Each corner of a robot's black top cover carries a blue signal lamp that people must see from the side as well as from above. Design the light-passing part that sits on the cover, 800 a year. The cover is 3.7 mm thick, with a 36 mm hole over a ring of LEDs and two 3.4 mm holes 47 mm apart; the LED board, 1.6 mm thick, lies against the cover's underside and is held by the same M3 × 12 screws. The robot's load deck comes down to 30 mm above the cover, and nothing may be loosened from outside.

To be seen from the side the part has to stand up from the cover, and the deck allows 30 mm. A dome 24 mm high and 58 across leaves 6 mm. It is turned from blue cast acrylic rod and polished, so it needs no mould.

A 6 mm straight band at the foot gives a firm edge to hold while turning; above it the dome has a 32 mm radius. Inside, a 36 mm recess matches the cover's hole and narrows to 20 mm at a height of 14. That gives the LEDs room and leaves 10 mm of acrylic at the crown.

The screws come from below, so nothing can be undone from outside. Board and cover use 5.3 mm of each M3 × 12, and 6.7 mm reach into threads 7.5 deep. At 47 mm apart the holes lie in the middle of the foot's wall, with 4 mm of acrylic on either side.

The part in FreeCAD (millimetres):

```python
"""Lens."""

import math

import FreeCAD as App
import Part
from FreeCAD import Vector

LENS_D = 58
LENS_H = 24
LENS_BAND = 6
LENS_BORE = 36
LENS_ROOM = 10
LENS_SCREWS = 47
PITCH = {3: 0.5, 4: 0.7, 5: 0.8, 6: 1, 8: 1.25, 10: 1.5, 12: 1.75, 14: 2}


def circle_of(d, count):
    turns = [math.radians(360 * k / count) for k in range(count)]
    return [Vector(d / 2 * math.cos(a), d / 2 * math.sin(a), 0) for a in turns]


LAMP_SCREWS = circle_of(LENS_SCREWS, 2)


def bore(shape, places, d, depth):
    """Flat-bottomed holes that go up from each place."""
    return shape.cut([Part.makeCylinder(d / 2, depth, p) for p in places])


def tapped(shape, places, d, depth):
    """Blind threads, drilled two pitches deeper."""
    shape = bore(shape, places, d, depth)
    return bore(shape, places, d - PITCH[d], depth + 2 * PITCH[d])


LENS_R = ((LENS_D / 2) ** 2 + (LENS_H - LENS_BAND) ** 2) / (2 * (LENS_H - LENS_BAND))
LENS_INSIDE = [(LENS_BORE / 2, 0), (LENS_BORE / 2, LENS_ROOM - 4), (LENS_BORE / 2 - 8, LENS_ROOM + 4)]

points = [(0, LENS_H), (0, LENS_INSIDE[-1][1]), *LENS_INSIDE[::-1], (LENS_D / 2, 0), (LENS_D / 2, LENS_BAND)]
points = [Vector(x, 0, z) for x, z in points]
half = math.asin(LENS_D / 2 / LENS_R) / 2
middle = Vector(LENS_R * math.sin(half), 0, LENS_H - LENS_R + LENS_R * math.cos(half))

edges = [Part.LineSegment(a, b).toShape() for a, b in zip(points, points[1:])]
edges.append(Part.Arc(points[-1], middle, points[0]).toShape())
profile = Part.Face(Part.Wire(edges))

part = profile.revolve(Vector(0, 0, 0), Vector(0, 0, 1), 360)
part = tapped(part, LAMP_SCREWS, 3, 7.5)

result = part
Part.show(result)
```
